A toy's swing arm turns on a fixed spigot, and this piece keeps it there, yet must come off with a small screwdriver. Measured outward from the spigot's end face, the arm ends at 2.4 mm; it has a 4.4 mm bore and, from 1.2 mm outward, a recess 5.7 mm across. The spigot has a 2.4 mm hole with a slot through it, 1.6 mm wide and 4.3 mm long. Its wall is 1.0 mm thick, and behind it a space 1.0 mm deep allows a quarter turn between two stops. Forcing the arm pulls outward with about 6 N. It must not work loose as the arm swings. Quantity: 80,000 a year, two per toy.

The slotted hole and the quarter turn behind it call for a bayonet. Two wings, 4.1 mm from tip to tip, 1.4 mm wide and 0.9 mm thick, pass the slot and turn under the wall with 0.1 mm to spare. At 6 N they press on it with only 6/(2 × 0.85 × 1.1) = 3.2 MPa, their edges being bevelled, so ABS will do.

A 4.2 mm shank stands on the spigot's face and carries a 5.2 mm head, flush with the arm's outside. The shank, not the screwdriver, therefore sets the arm's 0.1 mm of play under the head.

Against working loose, two small ribs on the neck span 2.5 mm in the 2.4 mm hole and click into its slot when the cap is shut. The head has a slot 0.8 mm wide for the driver. The wings lie behind a narrower neck, so the mould needs two slides.

CAD program (build123d, mm):

```python
"""Pivot cap. Keeps an arm on its spigot. A quarter turn with a small screwdriver frees it."""

import math
from build123d import *

WALL = 1.2
DRAFT = math.tan(math.radians(1))
END_PLAY = 0.1
LEAD = 0.3  # lead-in chamfer
DRUM_FACE = 17.3
POST_D = 4.2
CAP_D = 5.2
ARM_BACK = DRUM_FACE + END_PLAY
ARM_T = 3.1
SPIGOT_FACE = 18.1
PIVOT_HEAD_T = 1.1
BAYONET_NECK, BAYONET_PRESS, BAYONET_L, BAYONET_W, BAYONET_T = 2.4, 0.03, 4.1, 1.4, 0.9
BAYONET_LEAD, BAYONET_RIB_D, BAYONET_CLICK = 0.15, 1.0, 0.1  # the wings' lead-in; the detent ribs, and how far they span more than the bore


def grown(outline, by):
    """A polygon with every side moved outward."""
    corners = [Vector(p) for p in outline]
    sense = math.copysign(1, sum(a.cross(b).Z for a, b in zip(corners, corners[1:] + corners[:1])))
    out = [(b - a).normalized().cross(Vector(0, 0, sense)) for a, b in zip(corners, corners[1:] + corners[:1])]
    return [tuple(p + (a + b) * by / (1 + a.dot(b)))[:2] for p, a, b in zip(corners, out[-1:] + out[:-1], out)]


def rectangle(x0, x1, y0, y1):
    return [(x0, y0), (x1, y0), (x1, y1), (x0, y1)]


def pad(outline, root, tip, mode=Mode.ADD, draft=DRAFT):
    """A prism from level root to level tip, narrowing by its draft."""
    ends = ((outline, root), (grown(outline, -abs(tip - root) * draft), tip))
    add(Solid.make_loft([Wire.make_polygon([(x, y, level) for x, y in points]) for points, level in ends], ruled=True), mode=mode)


def turned(at, profile, mode=Mode.ADD):
    """A round feature about an axis along Z; the profile is (radius, level)."""
    section = Face(Wire.make_polygon([(at[0] + r, at[1], level) for r, level in profile]))
    revolve(section, Axis((*at, 0), (0, 0, 1)), mode=mode)


def boss(at, d, tip, root, mode=Mode.ADD, draft=DRAFT):
    """A drafted cylinder, d across at level tip and wider at level root."""
    turned(at, [(0, tip), (d / 2, tip), (d / 2 + abs(root - tip) * draft, root), (0, root)], mode)


def peg(at, d, root, tip):
    lead = math.copysign(LEAD, tip - root)
    turned(at, [(0, root), (d / 2, root), (d / 2, tip - lead), (d / 2 - LEAD, tip), (0, tip)])


def along_x(section, start, end, mode=Mode.ADD):
    """A prism along X; the section is (y, level)."""
    extrude(Face(Wire.make_polygon([(start, y, level) for y, level in section])), end - start, dir=(1, 0, 0), mode=mode)


def cap_head(low, thick):
    with BuildSketch(Plane.XY.offset(low)) as outline:
        Circle(CAP_D / 2)
        with PolarLocations(CAP_D / 2, 4):
            Rectangle(1.0, 1.0, mode=Mode.SUBTRACT)
    extrude(outline.sketch, thick)
    boss((0, 0), 1.4, low + thick - 0.7, low + thick, Mode.SUBTRACT, 0.4)


top, end = ARM_BACK + ARM_T - SPIGOT_FACE, DRUM_FACE - WALL - SPIGOT_FACE
flank = [(BAYONET_W / 2, end), (BAYONET_W / 2, end + BAYONET_T - BAYONET_LEAD), (BAYONET_W / 2 - BAYONET_LEAD, end + BAYONET_T)]
with BuildPart() as cap:
    cap_head(top - PIVOT_HEAD_T, PIVOT_HEAD_T)
    peg((0, 0), POST_D, top - PIVOT_HEAD_T, 0)
    peg((0, 0), BAYONET_NECK + BAYONET_PRESS, 0, end)
    with BuildPart():  # wings, with a lead-in on both edges
        along_x(flank + [(-y, z) for y, z in flank[::-1]], -BAYONET_L, BAYONET_L)
        Cylinder(BAYONET_L / 2, 2 * ARM_T, mode=Mode.INTERSECT)
    for side in (-1, 1):  # ribs that click into the keyhole's slot when it is shut
        peg((0, side * (BAYONET_NECK + BAYONET_CLICK - BAYONET_RIB_D) / 2), BAYONET_RIB_D, 0, end + BAYONET_T)
    pad(rectangle(-0.4, 0.4, -1.6, 1.6), top, top - 0.7, Mode.SUBTRACT)

result = cap.part
```
